Each levelling rod of a palletizing robot has one of these at both ends, to join a steel tube of 50 mm to a pinned eye. All sizes run from the pin's axis. The pin is 40 mm thick and spans 80 mm between its 50 mm head and cap. In the middle sits a bearing ring 40 mm wide, in a cast eye that is up to 34 mm thick and reaches 56 mm from the pin; the eye swings through a wide angle. The tube's end lies 78 mm out, in line with the rod. The rod carries up to 41 kN, mostly as a pull, and the force rises and falls with every layer that the robot sets. The two pins of a finished rod must be parallel and 1000 mm apart. That makes 400 a year, used in dusty halls.

At 41 kN, two legs of 19.9 mm are lightly loaded: the pin presses on them with 41,000 / (2 × 19.9 × 40) = 26 MPa, and the section beside the hole has 29 MPa. The widths come from the neighbours: 80 mm over all for the pin, and a slot of 40.2 for the bearing ring.

The slot ends 64 mm from the pin, beyond the swinging eye's 56, with corners of 11 mm radius. The eye's outside radius is 38 mm, which carries the pin's head fully.

I mill it from solid S355, because it must be welded to the tube. A socket 14 mm deep centres the tube, and the end round it is 66 x 80 mm over its rounded edges, so a fillet weld fits all the way round. A 5 mm hole lets hot air out of the closed tube while it is welded.

Welding pulls the rod out of line, so the pin holes get their final bore afterwards, both in one set-up.

The model, in FreeCAD:

```python
"""Fork."""

import math
import FreeCAD as App
import Part
from FreeCAD import Vector


def polar(radius, angle, about=(0, 0)):
    return about[0] + radius * math.cos(math.radians(angle)), about[1] + radius * math.sin(math.radians(angle))


def heading(a, b):
    return math.degrees(math.atan2(b[1] - a[1], b[0] - a[0]))


EDGE = 1  # lead-in chamfers
EYE_BEARING = (40, 62, 22, 40)  # spherical plain bearing with a wide inner ring: bore, outside, widths
CLEVIS_R, CLEVIS_W, CLEVIS_GAP, CLEVIS_THROAT, CLEVIS_L, CLEVIS_SOCKET = 38, 80, 40.2, 64, 92, 14
TUBE_D = 50
X = Vector(1, 0, 0)


def tangents(rounds):
    """The arcs (start, middle, end) of an outline that runs anticlockwise round rounds (x, y, radius)."""
    arcs = []
    normals = [heading(a, b) - math.degrees(math.acos((a[2] - b[2]) / math.dist(a[:2], b[:2]))) for a, b in zip(rounds, rounds[1:] + rounds[:1])]
    for (x, y, r), first, last in zip(rounds, normals[-1:] + normals, normals):
        sweep = (last - first) % 360
        arcs.append([Vector(*polar(r, first + sweep * t, (x, y)), 0) for t in (0, 0.5, 1)])
    return arcs


def outline(rounds):
    arcs = tangents(rounds)
    edges = []
    for a, b in zip(arcs, arcs[1:] + arcs[:1]):
        edges += [Part.Arc(*a).toShape(), Part.LineSegment(a[2], b[0]).toShape()]
    return Part.Face(Part.Wire(edges))


def rounded_box(x0, x1, y0, y1, r):
    return [(x0 + r, y0 + r, r), (x1 - r, y0 + r, r), (x1 - r, y1 - r, r), (x0 + r, y1 - r, r)]


def prism(rounds, z0, z1):
    """A straight extrusion of an outline of rounds."""
    face = outline(rounds)
    face.translate(Vector(0, 0, z0))
    return face.extrude(Vector(0, 0, z1 - z0))


CLEVIS = [(0, 0, CLEVIS_R), (CLEVIS_THROAT + 8, 10 - CLEVIS_R, 10), (CLEVIS_L - 6, -27, 6), (CLEVIS_L - 6, 27, 6), (CLEVIS_THROAT + 8, CLEVIS_R - 10, 10)]
CLEVIS_SLOT = rounded_box(-CLEVIS_R - 24, CLEVIS_THROAT, -CLEVIS_GAP / 2, CLEVIS_GAP / 2, 11)


def clevis():
    fork = prism(CLEVIS, -CLEVIS_W / 2, CLEVIS_W / 2)
    fork = fork.cut(prism(CLEVIS_SLOT, -CLEVIS_W, CLEVIS_W).rotated(Vector(0, 0, 0), X, 90))
    r = EYE_BEARING[0] / 2
    fork = fork.cut(Part.makeCylinder(r, CLEVIS_W + 2, Vector(0, 0, -CLEVIS_W / 2 - 1)))
    return fork.cut(Part.makeCone(r, r + EDGE, EDGE, Vector(0, 0, CLEVIS_W / 2 - EDGE)))


fork = clevis()
fork = fork.cut(Part.makeCylinder((TUBE_D + 0.4) / 2, CLEVIS_SOCKET, Vector(CLEVIS_L - CLEVIS_SOCKET, 0, 0), X))
fork = fork.cut(Part.makeCylinder(5 / 2, CLEVIS_L - CLEVIS_THROAT + 1, Vector(CLEVIS_THROAT - 1, 0, 0), X))  # vents the tube while it is welded

result = fork
Part.show(result)
```
